The gripper of a light robot arm needs a base. Everything is measured along the forearm from the elbow's axis. The base sits on a forearm 24 mm wide that ends at 87 mm, with M3 bolts on the centreline at 45, 60 and 81 mm. A 3 mm aluminium guide plate is glued on its top. Two M3 bolts at 130 mm, 12 mm to each side, hold the pins that work the fingers.

Under the guide plate a sliding shoe comes back as far as 142.5 mm, and 2 mm more when its end buffer gives. Behind, the forearm's strips rise from 30 mm toward the elbow.

The motor's screw runs 23 mm above the guide plate and can push with 200 N between the motor and those pins. Keep it light, since it hangs at the arm's end. Ten a year.

The screw's push bends the base: 200 N, 30.5 mm above its middle, is 6.1 N m. In 9 mm plywood, 24 mm wide less a bolt hole, that is about 22 MPa even without the guide plate. Glued on, the plate shares it and bends with the wood as one piece. Plywood also keeps the weight down.

The outline is routed. It matches the forearm's 24 mm as far as 87 mm, then widens to 36 mm by 120 mm, so that the finger bolts have over 4 mm of wood beside them.

It starts at 34 mm, clear of the rising strips, and ends at 137 mm. The shoe stays 5.5 mm away in normal travel and 3.5 mm when the buffer gives. All five holes are plain 3.4 mm clearance.

CAD program (FreeCAD, mm):

```python
"""Palm."""

import FreeCAD as App
import Part
from FreeCAD import Vector

SIDES = (-1, 1)
PLY = 4
M3_CLEAR = 3.4
BRACKET_HOLES = (12, 27)  # behind the gearbox face
GEAR_W = 16
FORE_STRIP_END = 87
PALM_U = (34, 137)
PALM_W = 36
PALM_T = 9
GRIP_MOTOR_U = 72
PALM_BOLT_U = 81
CAM_U = 130
CAM_Y = 12
PALM_BOLTS = [(GRIP_MOTOR_U - d, 0) for d in BRACKET_HOLES] + [(PALM_BOLT_U, 0)]
CAM_BOLTS = [(CAM_U, j * CAM_Y) for j in SIDES]


def make_palm():
    start, end = PALM_U
    neck, wide = GEAR_W / 2 + PLY, PALM_W / 2
    half = [(start, neck), (FORE_STRIP_END, neck), (CAM_U - 10, wide), (end, wide)]
    points = [Vector(u, -y, 0) for u, y in half] + [Vector(u, y, 0) for u, y in half[::-1]]
    outline = Part.makePolygon(points + points[:1])
    palm = Part.Face(outline).extrude(Vector(0, 0, PALM_T))
    holes = [
        Part.makeCylinder(M3_CLEAR / 2, PALM_T + 2, Vector(u, y, -1))
        for u, y in PALM_BOLTS + CAM_BOLTS
    ]
    return palm.cut(holes)


result = make_palm()
Part.show(result)
```
